A 2.8 m welded machine base has a top and a bottom plate, 361 mm apart, and needs an upright at each end to join them. A 100 kg column runs along the top plate. If it hits the end stop, it pushes along the base with about 8.3 kN, 427 mm above the bottom plate; assume that one upright takes it all. A flat wall, 240 x 361 x 5 mm, will be welded into the upright's inward side and close it. The bottom plate is 260 mm deep, and floor anchors leave 225 mm of length at the base's end. The base stands in a clean room. Twenty are needed a year.

I fold a channel from 5 mm sheet: a 250 mm web at the outside and two 200 mm legs pointing inward, 361 mm high. The wall fits between the legs and makes a closed box of 250 x 200 mm. The stop load gives 8.3 kN x 427 mm = 3.5 kN·m at the foot, and the box sees about 12 MPa, which is low even for aluminium softened by welding.

One laser blank and two bends replace three separate plates and two long corner seams. The inside bend radius is 7.5 mm, one and a half thicknesses. Since the box ends up shut on all sides, a 10 mm hole in the rear leg lets hot air out during welding. The hole is at mid-height, so the same piece fits both ends of the base.

CAD program (FreeCAD, mm):

```python
"""End post, drawn lying on its web: x runs along its height from the middle, y to the rear, and z inward from the web's outer face."""

import FreeCAD as App
import Part
from FreeCAD import Vector

BACK = Vector(0, 1, 0)

BASE_H = 395
BOTTOM_T = 12
TOP_T = 20
SEAT_T = 2
DECK = BASE_H - SEAT_T
BAY_H, BAY_DEPTH = DECK - TOP_T - BOTTOM_T, 250
END_POST_W = 200
POST_WALL = 5
POST_R = 7.5


def block(length, width, z0, z1, radius):
    """A box centred on x and y, with its two long bottom edges rounded."""
    box = Part.makeBox(length, width, z1 - z0, Vector(-length / 2, -width / 2, z0))
    edges = [e for e in box.Edges
             if abs(e.CenterOfMass.x) < 1e-6 and abs(e.CenterOfMass.z - z0) < 1e-6]
    return box.makeFillet(radius, edges)


def channel(length, width, height, t, inside):
    outer = block(length, width, 0, height, inside + t)
    return outer.cut(block(length, width - 2 * t, t, height, inside))


post = channel(BAY_H, BAY_DEPTH, END_POST_W, POST_WALL, POST_R)
vent = Part.makeCylinder(10 / 2, POST_WALL, Vector(0, BAY_DEPTH / 2 - POST_WALL, END_POST_W / 2), BACK)
post = post.cut(vent)  # vent for welding, in the rear leg

result = post.removeSplitter()
Part.show(result)
```
